- The head of a desk robot nods on a servo. This part carries the torque from the servo's horn to a sheet-metal leg beside it, which holds the head.
- Torque: 1.1 N m at stall, in both directions.
- Datum: the servo's axis. The horn is an aluminium hexagon, 10.4 mm across flats, with two corners level.
- The gap between the servo's case and the leg is 3.05 mm.
- The leg has 2.3 mm holes for M2 screws, 16 and 22 mm straight above the axis. The screws come from the leg's far side, where their heads sit.
- The case reaches 10 mm above the axis. Below it, a fixed wall comes within 11 mm. Fixed posts in front and behind come within 10 mm of the axis and end 10 mm above it. The part tilts 22 degrees each way.
- Dry indoor air; 10,000 a year.

Torque has to leave a small hexagon and reach two screws inside a 3 mm gap. A flat lever does it, 2 mm thick, which leaves 1 mm to the servo's case.

The hexagonal hole is 10.5 mm across flats, 0.1 over the horn. An 18 mm disc round it leaves 2.9 mm of steel at the corners and stays 2 mm clear of the wall below and 1 mm clear of the posts. From the disc a 9 mm arm runs up to the screws. With both sharing the load at a mean of 19 mm, the force is 1.1 / 0.019 = 58 N. It bends the arm where it leaves the disc with 58 x 10 / (2 x 9² / 6) = 21 MPa, little for mild steel.

Outline and hexagon are stamped from DC01 strip. The two M2 holes are drilled and tapped afterwards, because a punch thinner than the sheet breaks easily. The threads are in the key itself, so that no loose nuts have to be held behind it. Zinc plating keeps rust away.

CAD program (CadQuery, mm):

```python
"""Horn key. A steel lever on the tilt horn's hexagon, screwed to the bracket's leg: it carries the head's torque.

Drawn flat: z is the servo's axis, y points up, and the leg lies against the face at z = 2.
"""

import math

import cadquery as cq

FIT = 0.1
M2 = 2
HORN_FLATS = 10.4
KEY_D, KEY_W, KEY_T, KEY_SCREWS = 18, 9, 2, (16, 22)  # the plate on the tilt horn's hexagon; its screws from the axis

lever = (
    cq.Workplane("XY")
    .center(0, KEY_SCREWS[1] / 2)
    .slot2D(KEY_SCREWS[1] + KEY_W, KEY_W, 90)
    .extrude(KEY_T)
)

key = (
    cq.Workplane("XY")
    .circle(KEY_D / 2)
    .extrude(KEY_T)
    .union(lever)
    .edges("|Z")
    .edges(cq.selectors.BoxSelector((-KEY_W, KEY_W / 2, 0), (KEY_W, KEY_D / 2, KEY_T)))
    .fillet(KEY_T)
    .faces(">Z")
    .workplane(origin=(0, 0, 0))
    .polygon(6, (HORN_FLATS + FIT) / math.cos(math.pi / 6))
    .cutThruAll()
    .faces(">Z")
    .workplane(origin=(0, 0, 0))
    .pushPoints([(0, y) for y in KEY_SCREWS])
    .hole(M2)
)

result = key
```
